- Stub shaft for one side of a tilting camera head. The video cable passes through it, and it ends the tilt at −32° and +92°; seen from outside, plus is clockwise.
- Datum: outer face of the head's 1.5 mm steel cheek, distances outward.
- Cheek hole: 8.1 mm, with flats 3.54 mm above and 3.14 mm below the axis; 10 mm free behind it.
- Bearing: 12 mm bore, inner ring from 12.3 to 16.3 mm, shaft entering from outside. A loose 12.2 mm sleeve fills the space before it.
- Fixed stop: a screw head 5.5 mm across, from 15.5 to 18.5 mm, centred 13.4 mm straight below the axis when the head is level.
- Cable: 2.5 mm thick; its plug, 2.8 × 1.5 mm, goes through end first.
- A hand may twist the head against the stop with 3 N m.
- Outer cover at 27 mm; 20,000 a year.

The cable and the stop pull in opposite directions: one wants a large hole, the other solid metal. The plug measures 3.2 mm corner to corner, so I bore 4.5 mm and chamfer both ends to spare the cable. An M8 × 1 thread then keeps about 19.6 mm² at its weakest section. A thin nut at 6 N m clamps with some 3,750 N, or 190 MPa, which free-cutting steel bears. By friction the shoulder holds 2.8 N m and the nut's face adds more; two unequal flats set the angle and stand behind both.

For the stop I turn a disc 31 mm across and 3 mm thick, and mill a curved notch in it round the screw head. The notch is 1 mm wider than the head, and its ends are the two stops. At 13.4 mm radius they take 3,000/13.4 = 224 N. The disc starts at 16.7 mm, clear of the bearing's outer ring, and overlaps the screw head by 1.8 mm.

CAD program (CadQuery, mm):

```python
"""Cable pivot."""

import math
import cadquery as cq

SHEET = 1.5
FRAME_T = 2.5
SEAT_D = 14
TILT_STOPS = (-32, 92)
TILT_BEARING = (12, 18, 4, 19.5, 0.8)
JOURNAL_PLAY = 0.02
PIVOT_MOUTH = 0.4
TILT_STOP_R, CAP_HEAD, STOP_DISC, STOP_DISC_T = 13.4, 5.5, 31, 3
LEG_X = 45.5
PIVOT_THREAD = 8
PIVOT_TAIL = 6.5
PIVOT_BORE = 4.5
PIVOT_FLATS = (3.5, -3.1)
DISC_GAP = 0.4
CHEEK_X = 31
LEG_OUT = LEG_X + FRAME_T
CHEEK_OUT = CHEEK_X + SHEET
JOURNAL_L = LEG_OUT + TILT_BEARING[4] - CHEEK_OUT


def turned(points):
    """A solid of revolution about z through (radius, height) points."""
    return cq.Workplane("XZ").polyline(points).close().revolve(360, (0, 0, 0), (0, 1, 0))


def flats(heights, low, high):
    """What is milled off a shaft to leave a flat at each of those y."""
    return (
        cq.Workplane("XY", origin=(0, 0, low))
        .pushPoints([(0, y + math.copysign(2, y)) for y in heights])
        .rect(SEAT_D, 4)
        .extrude(high - low)
    )


def bored(profile, bore, mouth):
    """A turned piece with a cable bore that is chamfered at both ends."""
    low, high, r = profile[0][1], profile[-1][1], bore / 2
    return turned([*profile, (r + mouth, high), (r, high - mouth), (r, low + mouth), (r + mouth, low)])


def pivot_profile():
    """Radius and length from the shoulder that bears on the cheek, outward."""
    thread, journal, disc, start = PIVOT_THREAD / 2, (TILT_BEARING[0] - JOURNAL_PLAY) / 2, STOP_DISC / 2, JOURNAL_L + DISC_GAP
    stop = [(SEAT_D / 2, start), (disc, start), (disc, start + STOP_DISC_T - 0.3), (disc - 0.3, start + STOP_DISC_T)]
    return [(thread - 0.5, -PIVOT_TAIL), (thread, 0.5 - PIVOT_TAIL), (thread, 0), (journal - 0.2, 0), (journal, 0.2), (journal, JOURNAL_L),
            (SEAT_D / 2, JOURNAL_L), *stop]


def stop_track():
    """Start and sweep of the notch in the cable pivot's disc. It is 1 wider than the stop screw's head, and its ends are the tilt stops."""
    short = math.degrees(0.5 / TILT_STOP_R)
    return TILT_STOPS[0] - 90 + short, TILT_STOPS[1] - TILT_STOPS[0] - 2 * short


def polar(radius, angle):
    """The point at that radius and angle in degrees."""
    return radius * math.cos(math.radians(angle)), radius * math.sin(math.radians(angle))


start, sweep = stop_track()
middle, end = start + sweep / 2, start + sweep
inner, outer = TILT_STOP_R - (CAP_HEAD + 1) / 2, TILT_STOP_R + (CAP_HEAD + 1) / 2

notch = (
    cq.Workplane("XY", origin=(0, 0, JOURNAL_L))
    .moveTo(*polar(outer, start))
    .threePointArc(polar(outer, middle), polar(outer, end))
    .tangentArcPoint(polar(inner, end), relative=False)
    .threePointArc(polar(inner, middle), polar(inner, start))
    .tangentArcPoint(polar(outer, start), relative=False)
    .close()
    .extrude(DISC_GAP + STOP_DISC_T)
)

result = (
    bored(pivot_profile(), PIVOT_BORE, PIVOT_MOUTH)
    .cut(flats(PIVOT_FLATS, -PIVOT_TAIL, 0))
    .cut(notch)
)
```
